The locker stands on four castors while the robot is away. At the front, the robot's neck leaves toward the door side, so the door-side castor cannot have a leg that goes up to the locker. Design the member that carries it from the other side.

x is from the locker's middle, heights from the floor while the robot carries the locker, all in one upright plane. A 25 mm leg tube stands at x = −187. A second 25 mm upright ends on this member at x = −95 and should land on it from above. The castor's foot is at x = 187, height 103, and takes a plug of 21.7 mm. A 25 mm cross tube joins both feet at 122.

The robot's lidars look out from 247 up, and its sonars at 135 to 149. The castor carries 226 N, or 450 on an uneven floor. It swivels, and its wheel trails 22 mm from the foot's axis. All joints are welded. 200 a year.

One bent tube does both jobs, rail and foot. It runs level at 212 from the left leg to x = 187 and turns down to 103. Its top is at 225, so the lidars look over it, and the sonars look out below it.

The tube is S235, 25 × 1.5, like its neighbours. Its 22 mm bore takes the castor's plug. If the cross tube gave no help and the castor's wheel were swung outward, 450 N would act 282 + 22 = 304 mm from the second upright: 450 × 304 / 614 mm³ = 223 MPa, still under the yield of 235.

The bend has a 50 mm radius, twice the diameter, made over a mandrel. Below it, 59 mm stay straight for the cross tube's joint and the plug. The left end is cut with a hole saw to 25.4 mm, so that it sits round the leg for welding.

The model, in CadQuery:

```python
"""Front rail."""

import cadquery as cq

TUBE = 25
TUBE_WALL = 1.5
LEG_X = 187
LEG_Z = 103
RAIL_Z = (122, 212)
RAIL_BEND = 50

COPE_BACK = 6  # a coped end stops this far short of the other tube's axis
COPE_D = TUBE + 0.4

front_rail = (
    cq.Workplane("XZ")
    .moveTo(COPE_BACK - LEG_X, RAIL_Z[1])
    .lineTo(LEG_X - RAIL_BEND, RAIL_Z[1])
    .tangentArcPoint((LEG_X, RAIL_Z[1] - RAIL_BEND), relative=False)
    .lineTo(LEG_X, LEG_Z)
)

rail = (
    cq.Workplane("YZ", origin=(COPE_BACK - LEG_X, 0, RAIL_Z[1]))
    .circle(TUBE / 2)
    .circle(TUBE / 2 - TUBE_WALL)
    .sweep(front_rail)
)

cope = (
    cq.Workplane("XY", origin=(-LEG_X, 0, RAIL_Z[1]))
    .circle(COPE_D / 2)
    .extrude(TUBE, both=True)
)

result = rail.cut(cope)
```
